Design the core that carries one row of magnets in a servo rotor; two sit end to end on the shaft. That makes 40,000 a year. Measure from the shaft axis and the core's end face. The shaft seat is Ø26.04, and each core gets 34 mm of length. Eight arc magnets go round it, 45° apart, each 34 mm long, spanning 41°, with a hollow back of radius 27.05 mm and edges out to radius 28.2 mm. A band is wound taut over them. The second row must sit 7.5° further round than the first, which lowers cogging, and be held there while pressed on. The finished rotor needs somewhere for balancing putty. Each core passes 6 N·m in peaks at up to 3,000 rpm, and may add at most 0.22 × 10⁻³ kg·m². It runs dry and sealed, past twelve stator teeth.

One stamping can serve both rows if its holes set the 7.5°. Eight Ø6 holes at radius 19.5 mm are turned 3.75° from the magnet centres. With the second core turned over, the holes line up only when the rows are 7.5° apart, and rods through them hold that angle during pressing. Later the holes take the putty.

The passing teeth make the flux ripple, which would heat solid steel, so 0.35 mm sheets are stamped and interlocked. The body is Ø54, leaving 0.05 mm under the magnets for adhesive. Eight ribs, 1.5 mm wide, space the magnets. At 0.8 mm high they stay 0.4 mm below the magnet edges, so the band presses on magnets only.

The bore is ground to Ø26 for 0.04 mm of interference. A pressure of just 10 MPa would hold 0.1 × 10 × π × 26 × 34 × 13 = 36,000 N·mm, six times the torque. Inertia is about 0.18 × 10⁻³ kg·m², from ½πρL(27⁴ − 13⁴) less the holes.

The model, in CadQuery:

```python
"""Rotor core. The second core is turned over, so that rods through the holes of both set the rows' offset; the holes then take the balancing putty."""

import cadquery as cq

STACK_L = 68
POLES, ROWS, ROW_OFFSET = 8, 2, 7.5
ROW_L = STACK_L / ROWS
CORE_R = 27
CORE_BORE = 26
CORE_RIB_W = 1.5
CORE_RIB_H = 0.8
CORE_HOLE, CORE_HOLE_R = 6, 19.5

core = (
    cq.Workplane("XY")
    .circle(CORE_R)
    .circle(CORE_BORE / 2)
    .extrude(ROW_L)
    .polarArray(CORE_R, 180 / POLES, 360, POLES)
    .rect(2 * CORE_RIB_H, CORE_RIB_W)
    .extrude(ROW_L)
    .polarArray(CORE_HOLE_R, ROW_OFFSET / 2, 360, POLES)
    .circle(CORE_HOLE / 2)
    .cutBlind(ROW_L)
)

result = core
```
